Two hollow arms reach forward from the chassis of a welding positioner and carry its tilting cradle. We need the piece that closes an arm along the top. Its datum is the outer face of the inner wall. The outer wall is 10 mm thick, runs parallel, and has its outer face 80 mm from the datum. Its upper edge lies 10 mm below that of the inner wall, and the closed top should finish level with the inner wall. At the rear the piece meets an upright plate; 392 mm further forward both walls turn down at 45°. A full load at the arm's tip pulls on this piece lengthwise with about 45 kN. People lean on its outer edge, and crane slings may rub over it. Eighty a year, for a shop full of spatter and dust.

This is the tension flange of a box section, and also the edge that people touch. A flat S235 plate of 392 × 80 × 10 mm does both. It lies on top of the outer wall and butts against the inner one, so both long welds are easy to reach and the top comes out level.

The pull of 45 kN over nearly 800 mm² is about 57 MPa, so mild steel has plenty in hand.

A laser-cut edge left square would cut a sling or a forearm. I mill the upper outer edge to an 8 mm radius before welding, which leaves 2 mm of the flat side below it. The other edges lie against neighbours and stay square.

The part in CadQuery (millimetres):

```python
"""Arm top. Lies on the arm's plate; its outer edge, toward +y, is rounded."""

import math
import cadquery as cq

ROOT2 = math.sqrt(2)
AXIS_X, AXIS_Z = 782, 900  # the tilt axis, with the chassis at its lowest
POST_W = 380
STRIP_T = 12
POST_X = POST_W / 2 + STRIP_T
TOP = 933
SIDE_Y, SIDE_T = 560, 15
SIDE_OUT = SIDE_Y + SIDE_T
SLEEVE_PLAY = (2, 3)  # a side, along and across: each sleeve is tacked round its own post of the finished base, on packers of these sizes
SLEEVE_X = POST_X + SLEEVE_PLAY[0]
SLEEVE_END_T = 20
SLEEVE_END = SLEEVE_X + SLEEVE_END_T
ARM_Y = 655
ARM_T = 10
ARM_ROUND = 8
ARM_END = 94
ARM_KNEE = (AXIS_X - ARM_END * ROOT2 - (TOP - AXIS_Z), TOP)
ARM_TOP_END = math.floor(ARM_KNEE[0])

plate = (
    cq.Workplane("XY")
    .box(ARM_TOP_END - SLEEVE_END, ARM_Y - SIDE_OUT, ARM_T, centered=(True, False, False))
    .faces(">Z")
    .edges(">Y")
    .fillet(ARM_ROUND)
)

result = plate
```
